A telescopic strut on a wearable support needs a small stop that ends its height travel and keeps the sliding tube from turning out of line while the lock pin is drawn.

Measure depths inward from the outer tube's surface, along the stop's own axis. The outer tube is 22 mm outside with a 1 mm wall. Inside it sits a plastic guide bush, and both have a 6.2 mm hole for this part. The sliding tube is 7075-T6 aluminium. When it is centred, its surface starts 3.0 mm down; play inside and outside the bush lets it shift by up to 0.25 mm either way. It has a lengthwise keyway 3.6 mm wide, whose floor is 4.2 mm down and whose ends set the travel.

Outside, a printed cover closes over the hole with a round pocket, 10.5 mm wide and 2.2 mm deep. Allow for a 100 N pull by hand against either end of the keyway. Sweat gets in. 400 a year.

Three diameters on one axis make this a turned part, 6 mm long, in stainless 303, which cuts freely. Its sulphur lets salt sweat pit it sooner than 304, but at the low stresses below, light pitting leaves it strong enough.

- **Tip:** 3 mm across, reaching 4.0 mm down. With the sliding tube centred, it enters the keyway by 1 mm, stays 0.2 mm off its floor and has 0.3 mm on each side, so it guides without rubbing hard. If the tube shifts 0.25 mm toward it, the floor meets the tip and lifts the peg by 0.05 mm, which the collar's spare 0.2 mm allows.
- **Body:** 6 mm, to fit the 6.2 mm holes. It ends 2.5 mm down, 0.5 mm clear of the sliding tube.
- **Collar:** 10 mm across and 2 mm thick. It cannot fall through the hole, and the cover's pocket shuts it in with 0.2 mm to spare, so it needs no thread or glue.

A pull of 100 N shears the tip at 100 / 7.1 = 14 MPa. It presses on the keyway's end with about 42 MPa, over 3 × 0.8 mm once the tip's 0.2 mm chamfer is taken off. If the peg lifts by its spare 0.2 mm and the sliding tube shifts 0.25 mm away, 3 × 0.35 mm is left, and the pressure rises to about 95 MPa. All three are low for these metals.

CAD program (FreeCAD, mm):

```python
"""Stop peg. z = 0 is the outer tube's surface and z points outward, so depths into the tube are negative."""

import FreeCAD as App
import Part
from FreeCAD import Vector

EDGE = 0.5
OUTER_D = 22
INNER_D = 16
LOCK_D = 6
PEG_TIP_D = 3
KEYWAY_DEPTH = 1.2
COLLAR_D = 10
COLLAR = 2


def stepped(start, *steps, edge=EDGE):
    """The (r, z) outline of a turned piece from steps of (diameter, up to z), with both ends chamfered."""
    ends = [start, *(z for _, z in steps)]
    points = [(d / 2, z) for (d, _), *pair in zip(steps, ends, ends[1:]) for z in pair]
    (r0, z0), (r1, z1) = points[0], points[-1]
    return [(r0 - edge, z0), (r0, z0 + edge), *points[1:-1], (r1, z1 - edge), (r1 - edge, z1)]


PEG = stepped((INNER_D - OUTER_D) / 2 - KEYWAY_DEPTH + 0.2, (PEG_TIP_D, -2.5), (LOCK_D, 0), (COLLAR_D, COLLAR), edge=0.2)

outline = [(0, PEG[0][1]), *PEG, (0, PEG[-1][1]), (0, PEG[0][1])]
profile = Part.Face(Part.makePolygon([Vector(r, 0, z) for r, z in outline]))
piece = profile.revolve(Vector(0, 0, 0), Vector(0, 0, 1), 360)

result = piece
Part.show(result)
```
